This member runs from front to back along each side of a 310 kg switchboard cabinet: two at the floor and two under the roof, so 4,000 a year. Measure from the cabinet's side plane, from the middle of its depth, and from the floor or roof plane.

- Corner uprights leave 485 mm between them.
- At the floor, anchor or skid screws of 10 mm pass 59.5 mm in from the side and 212.5 mm to each side of the middle. Lifting eyes use the same spots under the roof.
- Corner braces lie inside the member, 3 mm from the side plane and 3 mm from the floor or roof plane. They have M6 threads 32 mm from the latter and 172.5 mm from the middle.
- The roof is held by M6 screws 26.5 mm in and 127.5 mm from the middle.
- A flat side sheet covers the outside, with 16 mm holes round the heads of the braces' screws.
- When lifted, each corner carries about 760 N.

Floor and roof ask for the same hole pattern, so I make one piece that is turned over for the top. It is 3 mm steel sheet, punched on a turret press, folded twice and powder coated.

The wide flange, 75 mm, stands on the floor or carries the roof. It reaches 15.5 mm past the centres of the 11 mm anchor holes, and the braces lie on it, so a lifting eye clamps both layers. The web is 64 mm high, with 7 mm holes for the braces' M6 screws. A 20 mm lip stiffens its free edge.

Plain 3 mm sheet would give an M6 screw three threads. The press draws a collar 1.5 mm high behind each roof screw's hole, which makes it four and a half. In the lower pair these holes stay empty, a small price for one part number. The length of 483 mm leaves 1 mm to each upright.

CAD program (build123d, mm):

```python
"""Depth post. Its wide flange stands on the skid or carries the roof"""

from math import radians, tan
from build123d import *

WIDTH, HEIGHT = 1016, 2286
DEPTH = 635
SKID_X = 447
POST_T, FRAME_T, COVER_T = 3, 2.5, 1.5  # 11, 12 and 16 gauge
SIDE_X = WIDTH / 2 - COVER_T  # the frame's side, under the side sheet
UPRIGHT_SIDE = 75
HEADER_H = 64
POST_GAP = 1
DEPTH_POST_FLANGE, DEPTH_POST_LIP = 75, 20
BRACE_SCREWS = [(54, 32), (145, 32)]  # y, z: into upright and depth post
ANCHOR_Y = 105
ANCHOR_D = 11
ROOF_SCREW_X = 480
ROOF_SCREW_Y = 190
CLEAR_6 = 7
TAP_6 = 6
TAP_COLLAR = 1.5  # drawn behind the roof screws' tapped holes
UP = (Align.CENTER, Align.CENTER, Align.MIN)
CUT, BOTH = Mode.SUBTRACT, (-1, 1)


def span(pair):
    return pair[1] - pair[0]


def folded(points, t, plane=Plane.XY, radius=None):
    """The section of a folded sheet. The points run along one face, with the metal to their left; bends have one thickness inside unless given."""
    near, radius = [Vector(*p) for p in points], radius or t
    ways = [(b - a).normalized() for a, b in zip(near, near[1:])]
    lefts = [Vector(-w.Y, w.X) for w in ways]
    far = [p + (m + n) * (t / (1 + m.dot(n))) for p, m, n in zip(near, lefts[:1] + lefts, lefts + lefts[-1:])]
    with BuildSketch(plane) as section:
        Polygon(*near, *reversed(far), align=None)
        for k in range(1, len(ways)):
            inner, outer = (far[k], near[k]) if ways[k - 1].cross(ways[k]).Z > 0 else (near[k], far[k])
            fillet(section.vertices().sort_by_distance(inner)[0], radius)
            fillet(section.vertices().sort_by_distance(outer)[0], radius + t)
    return section.sketch


def circles(plane, spots, d):
    with BuildSketch(plane) as pattern:
        with Locations(*spots):
            Circle(d / 2)
    return pattern.sketch


def across(sketch, length, mode=Mode.ADD, draft=0):
    """Extrudes a sketch evenly to both sides of its plane."""
    extrude(sketch, amount=length / 2, both=True, taper=draft, mode=mode)


def pierce(sketch):
    """Cuts a sketch through all."""
    across(sketch, 2 * HEIGHT, CUT)


def tapped(back, spots, d, way=-1, t=FRAME_T):
    """Tapped holes in frame sheet, with collars drawn from its back, along or against that plane's normal."""
    extrude(circles(back, spots, d + t), amount=way * TAP_COLLAR)
    across(circles(back, spots, d), 2 * t, CUT)


def posts(spots, d, z, mode=Mode.ADD, draft=0):
    """Round bosses or holes along Z, d across at z[0]."""
    far = d - 2 * abs(span(z)) * tan(radians(draft))
    with Locations(*[Location((x, y, z[0]), (180 * (span(z) < 0), 0, 0)) for x, y in spots]):
        Cone(d / 2, far / 2, abs(span(z)), align=UP, mode=mode) if draft else Cylinder(d / 2, abs(span(z)), align=UP, mode=mode)


with BuildPart() as post:
    across(folded([(-DEPTH_POST_FLANGE, 0), (0, 0), (0, HEADER_H), (-DEPTH_POST_LIP, HEADER_H)], POST_T, Plane.XZ), DEPTH - 2 * (UPRIGHT_SIDE + POST_GAP))
    y, z = BRACE_SCREWS[1]
    pierce(circles(Plane.YZ, [(s * (DEPTH / 2 - y), z) for s in BOTH], CLEAR_6))
    posts([(SKID_X - SIDE_X, s * (DEPTH / 2 - ANCHOR_Y)) for s in BOTH], ANCHOR_D, (0, POST_T), CUT)
    tapped(Plane.XY.offset(POST_T), [(ROOF_SCREW_X - SIDE_X, s * (DEPTH / 2 - ROOF_SCREW_Y)) for s in BOTH], TAP_6, 1, POST_T)

result = post.part
```
